Job: carry one driven wheel of a 75 kg outdoor robot and its gearmotor, and keep grit off the belt between them.

Datum: wheel axis at the inboard face; x toward the pivot, y up, z outboard (mm).
- Pivot (224, 0): two flanged bushes, 20 outside, 12 long with a 1 mm flange, between fork cheeks at z 0.8 and 36.7.
- Bearing housing: 52 spigot from z 28, flange on z 35, four M4 on a 60 circle.
- Gearmotor: face on z 35, 148.1 from the wheel axis at 46° up, pilot 40, four M5 on a 52 circle, 1.5 slide each way.
- Belt: z 7.5 to 22.5, pulleys of 50 and 20 teeth, 5 pitch.
- Spring end, 30 across, at (-26, 70), leaning 18° to the pivot, with an M6 buffer stud inside.
- Damper stud M6 at (-50, -5), z 35.
- Droop buffer's top at (-74, 23), met after 2°.
- Ground load: 184 N up, 147 N sideways either way, 90 below the axis at z 90.
- 300 a year.

The belt needs a case and the wheel needs an arm, so I make them one piece. It is milled from 35 mm 6061-T6 plate; 300 a year don't pay for a casting tool.

A 28 mm deep pocket follows the belt. Its radius is 42 mm round the large pulley, about 1 mm clear of the belt's back, and 33 mm round the motor's screws and their slide. Walls of 8 mm take the cover's M4 threads, and the 7 mm floor carries housing and motor. Slots let the motor move to tension the belt. A 5 mm hole drains the lowest point.

The leg to the pivot is only 22 mm thick, to save mass. Sideways load bends it most near the pivot: 147 × 203 / 2,315 = 13 MPa. There it thickens to 33 mm and spreads the bushes, which see about 9 MPa.

The spring seat is cut square to the leaning spring. A lug behind it, its underside 33 mm above the axis, meets the droop buffer after 10 mm.

The part in build123d (millimetres):

```python
"""Swing arm."""

import math
from functools import cache
from build123d import *

EDGE_BREAK = 0.3  # on cut edges that a hand or a cable meets
CLEAR = {3: 3.4, 4: 4.5, 5: 5.5, 6: 6.6, 8: 9}  # ISO 273 clearance holes
PITCH = {3: 0.5, 4: 0.7, 5: 0.8, 6: 1, 8: 1.25, 10: 1.5}
ARM_T = 35
ARM_WALL = 8
ARM_FILLET = 6.5
POCKET_R, POCKET_DEEP = (42, 33), 28  # round the wheel's pulley and round the motor's
PIVOT_AT, PIVOT_R, PIVOT_STEP = 224, 14, 2
LEG_ROOT, LEG_T, LEG_FILLET = 36, 22, 16
SEAT_AT, SEAT_UP, SEAT_END = -26, 70, -45
LUG_ROOT, LUG_END, LUG_UNDER, LUG_TOP = -60, -84, 33, 43
BELT_ANGLE = 46
PULLEY_AT = 5
MOTOR_AT = 148.1  # the belt's centre distance
TENSION = 1.5  # the gearmotor slides this far each way
HOUSING_D = 52
HOUSING_PCD = 60
PILOT_D = 40
MOTOR_PCD = 52
BUSH_OD = 20
SPRING_LEAN = 18  # degrees toward the pivot: spring, guide and bump stop lie along the arc that the seat swings on
DAMPER_AT = (-50, -5)
DAMPER_BOSS = 16
WEEP_D = 5


def place(origin, up=(0, 0, 1), along=None):
    return Plane(origin=origin, x_dir=along, z_dir=up).location


def polar(r, angle):
    return r * math.cos(math.radians(angle)), r * math.sin(math.radians(angle))


FLIP = Rot(180, 0, 0)
CASE_FLANK = math.degrees(math.acos((POCKET_R[0] - POCKET_R[1]) / MOTOR_AT))  # where the belt case's straight walls begin
COVER_SCREW_WAYS = [Pos(x, 0) * Rot(0, 0, bearing) * Pos(r + ARM_WALL / 2, 0) for x, r, end in zip((0, MOTOR_AT), POCKET_R, (180, 0)) for bearing in (end, CASE_FLANK, -CASE_FLANK)]
COVER_SCREWS = [tuple(at.position)[:2] for at in COVER_SCREW_WAYS]
HOUSING_SCREWS = [polar(HOUSING_PCD / 2, 45 + 90 * k) for k in range(4)]
MOTOR_SCREWS = [polar(MOTOR_PCD / 2, 90 * k) for k in range(4)]


def turned(profile):
    """A turned piece, from the diameters and heights round its half section."""
    with BuildPart() as piece:
        with BuildSketch(Plane.XZ):
            Polygon(*[(d / 2, z) for d, z in profile], align=None)
        revolve(axis=Axis.Z)
    return piece.part


def drill_depth(d, depth):
    return depth + 2.5 * PITCH[d]


@cache
def tapped_hole(d, depth):
    """What a blind thread takes away, from z = 0 down, with the tap drill's hole and point."""
    core, floor = round(d - PITCH[d], 1), drill_depth(d, depth)
    return turned([(0, 2), (d, 2), (d, -depth), (core, -depth), (core, -floor), (0, -floor - 0.3 * core)])


def level_edges(part, z):
    return part.edges().filter_by(lambda edge: abs(edge.bounding_box().min.Z - z) + abs(edge.bounding_box().max.Z - z) < 0.01)


def belt_case(wall=0):
    """The outline round both pulleys, along the belt."""
    ends = [(Vector(x, 0), r + wall) for x, r in zip((0, MOTOR_AT), POCKET_R)]
    with BuildSketch() as case:
        for centre, r in ends:
            with Locations(centre):
                Circle(r)
        Polygon(*[centre + Vector(polar(r, side * CASE_FLANK)) for side in (-1, 1) for centre, r in ends[::-side]], align=None)
    return case.sketch


def arm_outline():
    seat = [(x, SEAT_UP - (x - SEAT_AT) * math.tan(math.radians(SPRING_LEAN))) for x in (LEG_ROOT, SEAT_END)]
    with BuildSketch() as plan:
        add(belt_case(ARM_WALL), rotation=BELT_ANGLE)
        with Locations((PIVOT_AT, 0)):
            Circle(PIVOT_R)
        Polygon((0, -LEG_ROOT / 2), (PIVOT_AT, -PIVOT_R), (PIVOT_AT, PIVOT_R), (0, LEG_ROOT / 2), align=None)
        Polygon((LUG_END, LUG_UNDER), (0, LUG_UNDER), *seat, (LUG_ROOT, LUG_TOP), (LUG_END, LUG_TOP), align=None)  # spring seat and droop lug
        fillet(plan.vertices().filter_by(lambda v: v.X in (LUG_END, SEAT_END)), 2)
        rim = POCKET_R[0] + ARM_WALL
        for near, radius in (((rim, LEG_ROOT / 2), LEG_FILLET), ((rim, -LEG_ROOT / 2), LEG_FILLET), ((SEAT_END, LUG_UNDER), ARM_FILLET), ((LUG_ROOT, LUG_TOP), ARM_FILLET), ((0, SEAT_UP), ARM_FILLET)):
            fillet(plan.vertices().filter_by(lambda v: v.Y * near[1] > 0).sort_by_distance(near)[0], radius)
        with Locations(DAMPER_AT):
            Circle(DAMPER_BOSS / 2)
        fillet(plan.vertices().filter_by(lambda v: abs(math.hypot(v.X, v.Y) - rim) < 0.01).sort_by_distance(DAMPER_AT)[:2], ARM_FILLET)
    return plan.sketch


def leg_relief(short):
    """The leg is thinner than the belt case; the relief ends this far short of the pivot."""
    with BuildSketch() as relief:
        with Locations((0, -LEG_ROOT)):
            Rectangle(PIVOT_AT - short, LEG_ROOT + SEAT_UP - ARM_WALL, align=Align.MIN)
        add(belt_case(ARM_WALL + 0.5), rotation=BELT_ANGLE, mode=Mode.SUBTRACT)
    return relief.sketch


ARM_BELT = Rot(0, 0, BELT_ANGLE)
COVER_THREAD, SEAT_THREAD, DAMPER_THREAD, CASE_WEEP_DEEP = 8, 19, 12, 12
SEAT_HOLE = Pos(SEAT_AT, SEAT_UP, ARM_T / 2) * Rot(0, 0, -SPRING_LEAN) * Rot(-90, 0, 0)
CASE_WEEP = place((0, -POCKET_R[0] - ARM_WALL, PULLEY_AT), (0, -1, 0))  # drains the belt case at its lowest point, beside the belt


def pilot_slot():
    """The gearmotor slides along the belt."""
    with BuildSketch() as slot:
        with Locations((MOTOR_AT, 0)):
            SlotCenterToCenter(2 * TENSION, PILOT_D + 0.1)
    return slot.sketch


def motor_slots():
    """The two that lie along the belt run on into the pilot's slot."""
    with BuildSketch() as slots:
        for x, y in MOTOR_SCREWS:
            run_on = math.copysign(CLEAR[5], x) if abs(x) > abs(y) else 0
            with Locations((MOTOR_AT + x - run_on / 2, y)):
                SlotCenterToCenter(2 * TENSION + abs(run_on), CLEAR[5])
    return slots.sketch


@cache
def make_swing_arm():
    with BuildPart() as arm:
        extrude(arm_outline(), amount=ARM_T)
        chamfer(level_edges(arm, 0) + level_edges(arm, ARM_T), EDGE_BREAK)
        extrude(leg_relief(-2 * PIVOT_R), amount=PIVOT_STEP, mode=Mode.SUBTRACT)
        extrude(leg_relief(1.5 * PIVOT_R), amount=ARM_T - LEG_T, mode=Mode.SUBTRACT)
        extrude(ARM_BELT * belt_case(), amount=POCKET_DEEP, mode=Mode.SUBTRACT)
        for slots in (pilot_slot(), motor_slots()):
            extrude(ARM_BELT * slots, amount=ARM_T, mode=Mode.SUBTRACT)
        Hole(HOUSING_D / 2)
        with Locations((PIVOT_AT, 0)):
            Hole(BUSH_OD / 2)
        with Locations((*DAMPER_AT, ARM_T)):
            add(tapped_hole(6, DAMPER_THREAD), mode=Mode.SUBTRACT)
        with Locations(ARM_BELT):
            with Locations(*HOUSING_SCREWS):
                Hole(4 / 2)
            with Locations(*[Pos(*p) * FLIP for p in COVER_SCREWS]):
                add(tapped_hole(4, COVER_THREAD), mode=Mode.SUBTRACT)
        with Locations(SEAT_HOLE):
            add(tapped_hole(6, SEAT_THREAD), mode=Mode.SUBTRACT)
        with Locations(CASE_WEEP):
            Hole(WEEP_D / 2, CASE_WEEP_DEEP)
        for x, y, z, d, way in ((0, 0, ARM_T, HOUSING_D, -1), (PIVOT_AT, 0, ARM_T, BUSH_OD, -1), (PIVOT_AT, 0, PIVOT_STEP, BUSH_OD, 1)):  # lead-ins
            with Locations((x, y, z)):
                add(turned([(0, 0), (d + 1, 0), (d, way * 0.5), (0, way * 0.5)]), mode=Mode.SUBTRACT)
    return arm.part


result = make_swing_arm()
```
